- Job: the floor of a circuit board mill's chamber. It keeps chips and dust out of the electrics below.
- Datum: machine's centre line (x), outer face of the front (y).
- Closes the space between walls whose inner faces lie at x ±381, y 1.5 and y 848.
- Lies on 40 mm wide frame tubes: along both sides at x ±361, and across at y 155, 653 and 795.
- Four rubber mounts stand on it at x ±185, y 155 and 795, with M6 screws from below. They carry about 62 kg.
- Drawer runners hang below, on M4 screws at x ±254.7, y 45 and 265.
- A 40 mm square tube rises past it at x 361, y 380.
- A hose grommet for a 30 mm hole goes at (-262, 610); cable entries for 70 mm holes at (-290, 735) and (300, 735).
- 120 a year.

The deck has to close a large area and pass a few leads, but it carries little besides the drawer. All four mounts stand over the front and rear cross tubes, so their 62 kg, about 152 N each, goes straight into the frame. A flat sheet is enough: 2 mm DC01, 762 x 846.5 mm, about 10 kg.

It is laser-cut in one go, with no bends. The holes are plain clearance: 6.6 mm for the mounts' M6 screws and 4.5 mm for the runners' M4. The three round openings match the grommet and the two membrane entries, which snap into the sheet's edge.

A notch 41 x 42 mm in the right edge lets the upright tube through with 1 mm on its free sides. The sheet is welded to the side tubes and to the two cross tubes under the mounts, then powder coated with the cabinet.

The bare sheet would not keep dust out. The notch reaches in to x 340 and the side tube below begins at x 341, so a slit 1 x 42 mm would open straight onto the electrics; all four edges only butt against the walls, with no weld, and so do the side tubes below. The drawing calls for a bead of polyurethane sealant, about 5 mm wide, along all four edges and round the upright tube. There it fills the whole notch, since the gap grows to 4.7 mm at the tube's rounded corners. It is laid from above, after coating, because the oven would spoil it, and before the mill's base goes in.

CAD program (build123d, mm):

```python
"""Deck."""

from build123d import *

WIDTH = 765
DEPTH = 850
SKIN = 1.5
PLATE = 2
INSIDE = WIDTH / 2 - SKIN
BACK_Y = DEPTH - PLATE
TUBE = 40
POST_X = INSIDE - TUBE / 2
MOUNT_X = 185
MOUNT_YS = (155, 795)
DECK_WAYS = {"hose": (-262, 610, 30), "left": (-290, 735, 70), "right": (300, 735, 70)}  # x, y, bore
TRAY_W = 456
SLIDE_T = 12.7
SLIDE_HOLES = 110
RUNNER_X = TRAY_W / 2 + SLIDE_T
RUNNER_SCREWS = [(s * (RUNNER_X + 14), MOUNT_YS[0] + y) for s in (-1, 1) for y in (-SLIDE_HOLES, SLIDE_HOLES)]
CONSOLE_Y = 380
THREADS = {3: (0.5, 3.4, 6), 4: (0.7, 4.5, 7.5), 5: (0.8, 5.5, 9.5), 6: (1, 6.6, 11), 8: (1.25, 9, 14)}
DOWN = (Align.CENTER, Align.CENTER, Align.MAX)
WAYS = {"+x": (1, 0, 0), "-x": (-1, 0, 0), "+y": (0, 1, 0), "-y": (0, -1, 0), "+z": (0, 0, 1), "-z": (0, 0, -1)}
CUT = Mode.SUBTRACT


def pm(half, middle=0):
    return (middle - half, middle + half)


def grid(us, vs):
    return [(u, v) for u in us for v in vs]


def spots(way, level, points):
    """Places on the face that looks along way, at that level; each point gives the other two of x, y, z."""
    k = "xyz".index(way[1])
    return [Location(Plane((*p[:k], level, *p[k:]), z_dir=WAYS[way])) for p in points]


def block(xs, ys, zs, mode=Mode.ADD):
    with Locations(tuple(sum(span) / 2 for span in (xs, ys, zs))):
        Box(*(abs(span[1] - span[0]) for span in (xs, ys, zs)), mode=mode)


def drill(places, d, depth):
    with Locations(*places):
        Cylinder(d / 2, depth, align=DOWN, mode=CUT)


def clear(places, m, depth, sink=0):
    """Clearance holes for screws, counterbored by sink."""
    drill(places, THREADS[m][1], depth)
    if sink:
        drill(places, THREADS[m][2], sink)


MOUNTS = grid(pm(MOUNT_X), MOUNT_YS)

with BuildPart() as deck:
    block(pm(INSIDE), (SKIN, BACK_Y), (-PLATE, 0))
    block((POST_X - TUBE / 2 - 1, INSIDE), pm(TUBE / 2 + 1, CONSOLE_Y), (-PLATE, 0), CUT)  # for the upright tube; sealed after coating, like all four edges
    clear(spots("+z", 0, MOUNTS), 6, PLATE)
    clear(spots("+z", 0, RUNNER_SCREWS), 4, PLATE)
    for x, y, d in DECK_WAYS.values():
        drill(spots("+z", 0, [(x, y)]), d, PLATE)

result = deck.part
```
